This piece closes the gear room of a micro servo and mounts it in a helicopter. Millimetres; x from the output axis toward the motor, z from the servo's underside.

- Sits on a 16.6 × 8.1 case at z 11.0, from x −4.3. Two case tabs rise 0.5 inside walls 6.9 apart; a Ø1.0 hole at (11.25, −3.05) takes a locator.
- Output journal Ø3.0 at x 0, 14 N sideways; its Ø6.4 wheel tops out at z 16.05 and may rise 0.15.
- The output's stop lug, 45° wide, radii 2.2 to 3.05, top z 17.05, points away from the motor at mid-travel. Stop it at ±95°.
- Gear pin Ø0.6 at x 3.925, top z 17.2, needs support against 7 N. The gear that turns on it is Ø6.28 from z 10.65 to 12.35, then Ø2.44 up to z 16.05, and may rise 0.15.
- M1 × 16 screws at (−3.25, ±3.05), tips at z 1.9; one from below at (11.25, 3.05), tip at z 14.
- Frame: face z 11.0, opening 17.5 × 8.5, M1.6 screws at x −6.1 and 14.1.
- Horn starts at z 18.15.
- 300,000 yearly.

The cover is a bearing as well as a lid. I mould it in nylon, with one core forming every bore so that their spacing holds.

The journal runs in a 3.05 bore from z 16.2 to 17.9. At 14 N that is 14 / (3.0 × 1.7) = 2.7 MPa, so no separate bush is needed. The roof is at 17.9 only over the output and, as a small dome, over the gear pin, whose top 1.0 sits in a socket. Elsewhere no interface needs that height, and the roof drops to 16.7.

The stop is a groove in the ceiling. It spans 2 × 95 + 45 = 235°, so its ends meet the lug at the right angles.

The ears are 1.0 thick and 7.6 wide with Ø1.8 holes, and a 0.3 blend strengthens their roots. The two top screws pass through 1.1 holes. The lower one forms its thread in a 0.8 pilot, and a 0.94 peg enters the case's hole.

CAD program (build123d, mm):

```python
"""Gear cover."""

import math
from collections import namedtuple
from build123d import *

LENGTH, WIDTH, CORNER = 16.6, 8.1, 0.4
OUTPUT_END = -4.3
MOTOR_END = OUTPUT_END + LENGTH
MIDDLE = OUTPUT_END + LENGTH / 2
UPPER_SEAM = 11.0
ROOF = 16.7
CROWN = 17.9
WALL, DRAFT = 0.6, 0.6  # wall and its draft in degrees
POST_LENGTHWISE, POST_ACROSS = 14.5, 6.1  # spacing of the corner posts
POST_RADIUS, ROOM_CORNER, FLOOR_ROUND = 1.0, 0.3, 0.15
SCREW_X, PEG_X = MIDDLE - POST_LENGTHWISE / 2, MIDDLE + POST_LENGTHWISE / 2
SCREW_SPOTS = [(SCREW_X, side * POST_ACROSS / 2) for side in (-1, 1)]
PEG_SPOT, BOTTOM_SCREW_SPOT = [(PEG_X, side * POST_ACROSS / 2) for side in (-1, 1)]  # at the motor end
PEG_HOLE, PEG_LENGTH = 1.0, 1.5  # the peg locates the cover before the gear pin enters; the screws hold it
RUNNING = 0.03
JOURNAL_PLAY = 0.05
PEG_PLAY = 0.06
END_PLAY = 0.15  # each gear stack can rise this far from its lowest place
PASSING = 2 * END_PLAY  # between wheels that pass over each other, so that half is left when one has risen
GAP = 0.05
LEAD_IN = 0.1
EAR_SPAN, EAR_WIDTH, EAR_STRAIGHT, EAR_THICK = 23.9, 7.6, 2.3, 1.0
EAR_HOLE, EAR_HOLE_SPACING, EAR_BLEND = 1.8, 20.2, 0.3
STEP_X, STEP_ANGLE, PIN_DOME = 1.9, 47, 4.4  # the raised roof narrows from STEP_X to a dome over the gear pin
ROOF_ROUND, CROWN_ROUND = 1.2, 0.25
DIMPLE, DIMPLE_DEPTH = 1.8, 0.12
LOW_CEILING, RECESS_TOP = 16.0, 17.3
TRAVEL, OVERTRAVEL = 90, 5  # degrees each way, and from there to the stop
DECK = 8.25
PIN_PAD = 1.8
Stage = namedtuple("Stage", "module pinion wheel shift pinion_tip wheel_tip centres phase", defaults=[0])
MOTOR_CENTRES, CENTRES = 3.73, 3.925  # motor to gear pin, and gear pin to output
STAGE_4 = Stage(0.25, 7, 24, 0.5, 2.44, 6.4, CENTRES, phase=0.5)
PIN_X, MOTOR_X = CENTRES, CENTRES + MOTOR_CENTRES
FACE_1, FACE_2, FACE_3, FACE_OUT = 0.8, 0.7, 1.7, 3.2  # widths of the wheels
WASHER_THICK = 0.2
GEAR_1_Z = DECK + PASSING
GEAR_2_Z = GEAR_1_Z + FACE_1 + PASSING
GEAR_3_Z = GEAR_2_Z + FACE_2 + PASSING
WASHER_Z = GEAR_3_Z + FACE_3 + PASSING
OUTPUT_Z = WASHER_Z + WASHER_THICK
HIGH_CEILING = OUTPUT_Z + FACE_OUT + END_PLAY
PIN = 0.6
NECK, LUG_INNER, LUG_OUTER, LUG_GAP = 3.0, 2.2, 3.05, 0.15  # journal and stop lug of the output gear
LUG_ANGLE = 3 * 360 / STAGE_4.wheel  # it fills three tooth gaps that never come into mesh
BOTTOM_SCREW = (1.0, 0.25, 14, 1.9, 0.7)
CASE_CLEAR = 1.1
CASE_PILOT = 0.8
TIP_ROOM = 0.6  # beyond the tip of each screw
ON_BASE = (Align.CENTER, Align.CENTER, Align.MIN)
HANGING = (Align.CENTER, Align.CENTER, Align.MAX)
UPWARD = (0, 0, 1)


def level(z):
    return Plane.XY.offset(z)


def room_outline(inset=0.0):
    """The room inside the walls, between the four corner posts."""
    post = POST_RADIUS + inset
    with BuildSketch() as room:
        with Locations((MIDDLE, 0)):
            Rectangle(LENGTH - 2 * (WALL + inset), WIDTH - 2 * (WALL + inset))
            with GridLocations(POST_LENGTHWISE + 2, POST_ACROSS + 2, 2, 2):
                RectangleRounded(2 + 2 * post, 2 + 2 * post, post, mode=Mode.SUBTRACT)
        at_walls = [corner for corner in room.vertices() if max(abs(corner.Y) - POST_ACROSS / 2, abs(corner.X - MIDDLE) - POST_LENGTHWISE / 2) > 0.01]
        fillet(at_walls, ROOM_CORNER - inset / 2)
    return room.sketch


def low_roof_outline(grow=0.0):
    """All that lies beside the raised roof; grown by a wall, it is the ceiling under the low roof."""
    reach = WIDTH / 2 + 1
    foot = STEP_X - grow / math.sin(math.radians(STEP_ANGLE))
    run = 1 / math.tan(math.radians(STEP_ANGLE))
    with BuildSketch() as roof:
        Polygon((foot - run, -reach), (MOTOR_END + 1, -reach), (MOTOR_END + 1, reach), (foot - run, reach),
                (foot + WIDTH / 2 * run, 0), align=None)
        with Locations((PIN_X, 0)):
            Circle(PIN_DOME / 2 - grow, mode=Mode.SUBTRACT)
    return roof.sketch


def sector(inner, outer, angle):
    """Part of a ring about the output axis, centred on the side away from the gear pin."""
    with BuildSketch() as part_ring:
        with BuildLine():
            arcs = [CenterArc((0, 0), radius, 180 - angle / 2, angle) for radius in (inner, outer)]
            for end in (0, 1):
                Line(arcs[0] @ end, arcs[1] @ end)
        make_face()
    return part_ring.sketch


def drafted(outline, start, end, rounded=0.0):
    """Prisms of the outline along Z that narrow by the draft from start to end, where their edges may be rounded."""
    way = (0, 0, math.copysign(1, end - start))
    prisms = []
    for face in outline.faces():
        with BuildPart() as prism:
            extrude(level(start) * face, amount=abs(end - start), dir=way)
            draft(prism.faces().filter_by(Axis.Z, reverse=True), Plane((0, 0, start), z_dir=way), DRAFT)
            if rounded:
                fillet(prism.faces().sort_by(Axis((0, 0, 0), way))[-1].edges(), rounded)
        prisms.append(prism.part)
    return prisms


def bore(x, y, diameter, start, end):
    """A bore along Z whose mouth at start has a lead-in; it is subtracted from a piece."""
    way = math.copysign(1, end - start)
    lead = min(LEAD_IN, diameter / 12)
    with BuildPart() as tool:
        with BuildSketch(Plane(origin=(x, y, 0), x_dir=(1, 0, 0), z_dir=(0, -1, 0))):
            with BuildLine():
                Polyline((0, start), (diameter / 2 + lead, start), (diameter / 2, start + way * lead), (diameter / 2, end), (0, end), close=True)
            make_face()
        revolve(axis=Axis((x, y, 0), (0, 0, 1)))
    return tool.part


def peg():
    with BuildPart() as pin:
        Cylinder((PEG_HOLE - PEG_PLAY) / 2, PEG_LENGTH, align=ON_BASE)
        chamfer(pin.edges().sort_by(Axis.Z)[-1], 2 * LEAD_IN)
    return pin.part


with BuildPart() as cover:
    with BuildSketch(level(UPPER_SEAM)):
        with Locations((MIDDLE, 0)):
            Rectangle(LENGTH, WIDTH)
    extrude(amount=CROWN - UPPER_SEAM, taper=DRAFT)
    extrude(level(ROOF) * low_roof_outline(), amount=CROWN, dir=UPWARD, mode=Mode.SUBTRACT)
    fillet(cover.edges().filter_by(Axis.Y).filter_by_position(Axis.Z, ROOF - 0.01, ROOF + 0.01).sort_by(Axis.X)[-1], ROOF_ROUND)
    sides = cover.faces().filter_by(lambda face: abs(face.normal_at().Y) > 0.99 and face.area > LENGTH)
    fillet([edge for edge in sides.edges() if UPPER_SEAM + 0.1 < edge.center().Z < ROOF + 0.01], CORNER)
    fillet(cover.faces().sort_by(Axis.Z)[-1].edges(), CROWN_ROUND)

    # Mounting ears with a blend at their roots, and the round dimple in the low roof
    with BuildSketch(level(UPPER_SEAM)):
        with BuildLine():
            for way in (-1, 1):
                shoulder = MIDDLE + way * (LENGTH / 2 + EAR_STRAIGHT)
                ThreePointArc((shoulder, -EAR_WIDTH / 2), (MIDDLE + way * EAR_SPAN / 2, 0), (shoulder, EAR_WIDTH / 2))
                Line((OUTPUT_END - EAR_STRAIGHT, way * EAR_WIDTH / 2), (MOTOR_END + EAR_STRAIGHT, way * EAR_WIDTH / 2))
        make_face()
        with Locations((MIDDLE, 0)), GridLocations(EAR_HOLE_SPACING, 0, 2, 1):
            Circle(EAR_HOLE / 2, mode=Mode.SUBTRACT)
    extrude(amount=EAR_THICK)
    with BuildSketch(Plane.XZ):
        for end, way in ((OUTPUT_END, -1), (MOTOR_END, 1)):
            with Locations((end, UPPER_SEAM + EAR_THICK)):
                Rectangle(2 * EAR_BLEND, EAR_BLEND, align=(Align.CENTER, Align.MIN))
                with Locations((way * EAR_BLEND, EAR_BLEND)):
                    Circle(EAR_BLEND, mode=Mode.SUBTRACT)
    extrude(amount=WIDTH / 2 - CORNER - GAP, both=True)
    with Locations((MOTOR_X, 0, ROOF)):
        Cylinder(DIMPLE / 2, DIMPLE_DEPTH, align=HANGING, mode=Mode.SUBTRACT)

    # Room for the gears, with a haunch under the rounded edge
    with BuildPart(mode=Mode.SUBTRACT):
        add(drafted(room_outline(), UPPER_SEAM, HIGH_CEILING, FLOOR_ROUND))
        extrude(level(LOW_CEILING) * low_roof_outline(WALL), amount=CROWN, dir=UPWARD, mode=Mode.SUBTRACT)
        with Locations(Location((MOTOR_END - WALL, 0, LOW_CEILING), (0, 45, 0))):
            Box(WALL, WIDTH, WALL, mode=Mode.SUBTRACT)

    # Output bearing, boss and socket of the gear pin, and the groove whose ends stop the lug
    add(bore(0, 0, NECK + JOURNAL_PLAY, HIGH_CEILING, CROWN), mode=Mode.SUBTRACT)
    with BuildSketch(level(HIGH_CEILING)), Locations((PIN_X, 0)):
        Circle(PIN_DOME / 2 - WALL - GAP)
        Circle(PIN_PAD / 2, mode=Mode.SUBTRACT)
    extrude(amount=RECESS_TOP - HIGH_CEILING, mode=Mode.SUBTRACT)
    add(bore(PIN_X, 0, PIN + RUNNING, HIGH_CEILING, RECESS_TOP), mode=Mode.SUBTRACT)
    groove = sector(LUG_INNER - LUG_GAP, LUG_OUTER + LUG_GAP, 2 * (TRAVEL + OVERTRAVEL) + LUG_ANGLE)
    extrude(level(HIGH_CEILING) * groove, amount=RECESS_TOP - HIGH_CEILING, dir=UPWARD, mode=Mode.SUBTRACT)

    for x, y in SCREW_SPOTS:
        add(bore(x, y, CASE_CLEAR, UPPER_SEAM, CROWN), mode=Mode.SUBTRACT)
    add(bore(*BOTTOM_SCREW_SPOT, CASE_PILOT, UPPER_SEAM, BOTTOM_SCREW[2] + TIP_ROOM), mode=Mode.SUBTRACT)
    with Locations(Location((*PEG_SPOT, UPPER_SEAM), (180, 0, 0))):
        add(peg())

result = cover.part
```
